Design the moving spring conductor of a motor's starting switch. A collar on the shaft holds it shut at rest and draws back 4 mm at speed.

Positions are from the shaft axis (x across, y up) and the mounting plate's face, heights toward the rotor.

1. Two 3 mm rivets hold it to the plate at x = -45, y = ±7.
2. A silver contact, 1.5 mm high with a 3 mm shank, sits at x = 42, y = 0. It meets a fixed contact whose face is 2 mm high.
3. Two 4 mm high rubbing buttons, 8 mm across, are riveted on at x = 0, y = ±31.5 with 2 mm rivets. The collar's face is 8 mm high at rest.
4. Targets: 1.7 N on the contacts, 6.5 N on the collar, 2.4 mm gap when open.
5. A 52 mm bearing passes through at assembly.
6. Earthed screw heads begin 39 mm from the axis, at 90°, 210° and 330°.
7. The lead pushes on to a 4.8 × 0.5 mm tab at x = -45, pointing up.
8. It carries 25 A for under a second per start.
9. Yearly need: 50,000.

One strip must be spring, conductor and terminal, so I stamp it from 0.5 mm phosphor bronze. That thickness also makes the push-on tab directly. The tab is the narrowest current path: 25 / (4.8 × 0.5) = 10.4 A/mm², for under a second.

The middle is a ring, 53 mm inside to pass the bearing and 75 mm outside. Its 11 mm width seats the buttons. It comes within 1.5 mm of the earthed screw heads, so insulation there is to be tested.

From the foot the leaf rises 3.5 mm, then runs level past a knee. This equals tag and two contacts, 0.5 + 1.5 + 1.5 mm, so the contacts meet flat. That is the shape with the contacts shut. The bends are set so that the leaf springs open when released, while the part past the knee presses the contacts when held.

At the 20 mm wide root the moment is 6.5 × 39.5 − 1.7 × 81.5 = 118 N·mm. The stress is 118 / (20 × 0.5² / 6) = 142 MPa, modest for spring bronze. Forces and gap are estimates, to be tested.

The model, in CadQuery:

```python
"""Leaf. It rises from its foot and would spring open; past the knee it is set the other way, to press the contacts."""

import cadquery as cq

PLATE_OUT = 56
LEAF_T, LEAF_IN, LEAF_OUT, LEAF_ROOT, LEAF_KNEE, LEAF_NECK, TONGUE_W = 0.5, 26.5, 37.5, 39.5, -6, 20, 12  # the rear bearing passes through it
CONTACT_R = 42
CONTACT_H = 1.5
CONTACT_SHANK = 3
TAG_T = 0.5
RIVET_R, RIVET_PITCH, RIVET_HOLE, FOOT_W, TAB_W, TAB_L = 45, 14, 3.1, 9.5, 4.8, 7  # IEC 61210 push-on tabs, 4.8 x 0.5
BUTTON_R = 31.5
BUTTON_HOLE = 2.1
TAB_ROOT = (RIVET_PITCH + FOOT_W) / 2
LEAF_RISE = TAG_T + 2 * CONTACT_H
BLANK_H = LEAF_RISE + 1


def rivet_places(side):
    return [(side * RIVET_R, v * RIVET_PITCH / 2) for v in (-1, 1)]


def terminal_foot():
    """The riveted foot of the leaf, with its push-on tab."""
    tab = (
        cq.Workplane("XY")
        .box(TAB_W, TAB_ROOT + TAB_L, BLANK_H, centered=(True, False, False))
        .translate((-RIVET_R, 0, 0))
        .edges("|Z and >Y")
        .fillet(1)
    )
    tab_corners = cq.selectors.BoxSelector(
        (-RIVET_R - TAB_W / 2 - 0.1, TAB_ROOT - 0.1, 0),
        (-RIVET_R + TAB_W / 2 + 0.1, TAB_ROOT + 0.1, BLANK_H),
    )
    return (
        cq.Workplane("XY")
        .box(FOOT_W, 2 * TAB_ROOT, BLANK_H, centered=(True, True, False))
        .translate((-RIVET_R, 0, 0))
        .edges("|Z")
        .fillet(1)
        .union(tab)
        .edges("|Z")
        .edges(tab_corners)
        .fillet(0.3)
    )


def leaf_blank():
    """The leaf in plan, as a block to be cut to its side profile."""
    neck = (
        cq.Workplane("XY")
        .box(RIVET_R, LEAF_NECK, BLANK_H, centered=(False, True, False))
        .translate((-RIVET_R, 0, 0))
    )
    tongue = (
        cq.Workplane("XY")
        .box(CONTACT_R + 4, TONGUE_W, BLANK_H, centered=(False, True, False))
        .edges("|Z and >X")
        .fillet(3)
    )
    return (
        cq.Workplane("XY")
        .circle(LEAF_OUT)
        .extrude(BLANK_H)
        .union(neck)
        .union(tongue)
        .edges("|Z")
        .filter(lambda e: LEAF_IN < abs(e.Center().x) < LEAF_OUT)
        .fillet(2)
        .union(terminal_foot())
        .pushPoints(rivet_places(-1))
        .circle(RIVET_HOLE / 2)
        .extrude(BLANK_H, combine="cut")
        .pushPoints([(0, 0)])
        .circle(LEAF_IN)
        .extrude(BLANK_H, combine="cut")
        .pushPoints([(CONTACT_R, 0)])
        .circle(CONTACT_SHANK / 2)
        .extrude(BLANK_H, combine="cut")
        .pushPoints([(0, BUTTON_R), (0, -BUTTON_R)])
        .circle(BUTTON_HOLE / 2)
        .extrude(BLANK_H, combine="cut")
    )


side = [(-PLATE_OUT, 0), (-LEAF_ROOT, 0), (LEAF_KNEE, LEAF_RISE), (PLATE_OUT, LEAF_RISE)]
profile = (
    cq.Workplane("XZ")
    .polyline(side + [(u, v + LEAF_T) for u, v in side[::-1]])
    .close()
    .extrude(LEAF_OUT + 1, both=True)
)

result = leaf_blank().intersect(profile)
```
